A welding robot's connector box is open at the rear, 208 × 178 mm with 16.5 mm corners; this part closes it and carries whatever must be reached from outside. From the centre of the opening, seen from behind, six M6 screws pass at (±91, ±76) and (0, ±77) mm. A size 16 B socket sits at (45, 0), with a 35 × 86 cut-out, a 43 × 113 flange and M4 screws on 32 × 103. A battery lid, 96 × 116 with M4 screws on 86 × 106, sits at (−42, 0), and the 68 × 88 board on its inside must come out with it. An M5 earth screw is needed near the socket, on the plate's inside. Fitters pull the heavy plug by hand, and the box is sealed to IP54; 400 are needed a year.

The part is flat and full of openings, so it is laser cut from 5 mm S235, tapped in a jig and powder coated. The coat would clog the threads and insulate the earth lug, so the threads are plugged for coating, and a ring 16 mm across is masked round the earth thread on the inside. Five millimetres give an M4 screw up to seven turns, so socket and lid need no nuts behind them.

The outline is 206 × 176 mm, 1 mm inside the box's edge all round. The battery window is 76 × 96: the board passes with 4 mm to spare on each side, and the lid still overlaps the edge by 10 mm for its gasket. Between that window and the socket's cut-out stays a strip 31.5 mm wide, which stiffens the plate where the plug is pulled. The earth thread lies at (45, 68), clear of the socket's flange; it runs through the plate, so threadlocker on its screw seals it. The six M6 holes are 6.6 mm, since those screws only pass through.

The part in build123d (millimetres):

```python
"""Electrical plate. Seen from behind the robot."""

from build123d import *

CLEAR = {3: 3.4, 4: 4.5, 5: 5.5, 6: 6.6, 8: 9, 10: 11, 12: 13.5}
PLATE_EARTH_AT = (45, 68)
BOX_W = 210
BOX_Z = (10, 190)
BOX_R = 18
BOX_SCREWS = [(y, z) for y in (-91, 91) for z in (24, 176)] + [(0, 23), (0, 177)]
PLATE_T = 5
SOCKET_Y = -45
SOCKET_CUT = (35, 86)
SOCKET_HOLES = (32, 103)
LID_Y = 42
LID_WINDOW = (76, 96)
LID_HOLES = (86, 106)
DOWN = (Align.CENTER, Align.CENTER, Align.MAX)


def grid(a, b):
    return [(i * a / 2, j * b / 2) for i in (-1, 1) for j in (-1, 1)]


def level(z, way=1):
    return Plane((0, 0, z), (1, 0, 0), (0, 0, way))


def bore(d, depth, lead=0):
    """A round hole down from the face, with its lead-in."""
    Cylinder(d / 2, depth, align=DOWN, mode=Mode.SUBTRACT)
    if lead:
        Cone(d / 2, d / 2 + lead, lead, align=DOWN, mode=Mode.SUBTRACT)


def holes(face, points, d, depth):
    with Locations(face), Locations(*points):
        bore(d, depth)


def rectangle(face, a, b, r=0, at=((0, 0),), turn=0):
    with BuildSketch(face) as sketch:
        with Locations(*at):
            RectangleRounded(a, b, r, turn) if r else Rectangle(a, b, turn)
    return sketch.sketch


BOX_MID = sum(BOX_Z) / 2


def plate(outline, thickness, *patterns):
    """A flat piece on z = 0 with its (diameter, points) holes."""
    with BuildPart() as part:
        extrude(outline, thickness)
        for d, points in patterns:
            holes(level(thickness), points, d, thickness)
    return part.part


def shifted(points, x=0, y=0):
    return [(a + x, b + y) for a, b in points]


PLATE_SCREWS_AT = shifted(BOX_SCREWS, y=-BOX_MID)
SOCKET_SCREWS, LID_SCREWS = shifted(grid(*SOCKET_HOLES), -SOCKET_Y), shifted(grid(*LID_HOLES), -LID_Y)

with BuildPart() as part:
    add(plate(rectangle(Plane.XY, BOX_W - 4, BOX_Z[1] - BOX_Z[0] - 4, BOX_R - 2), PLATE_T, (CLEAR[6], PLATE_SCREWS_AT), (4, SOCKET_SCREWS + LID_SCREWS), (5, [PLATE_EARTH_AT])))
    extrude(rectangle(Plane.XY, *SOCKET_CUT, 2, [(-SOCKET_Y, 0)]), PLATE_T, mode=Mode.SUBTRACT)
    extrude(rectangle(Plane.XY, *LID_WINDOW, 6, [(-LID_Y, 0)]), PLATE_T, mode=Mode.SUBTRACT)

result = part.part
```
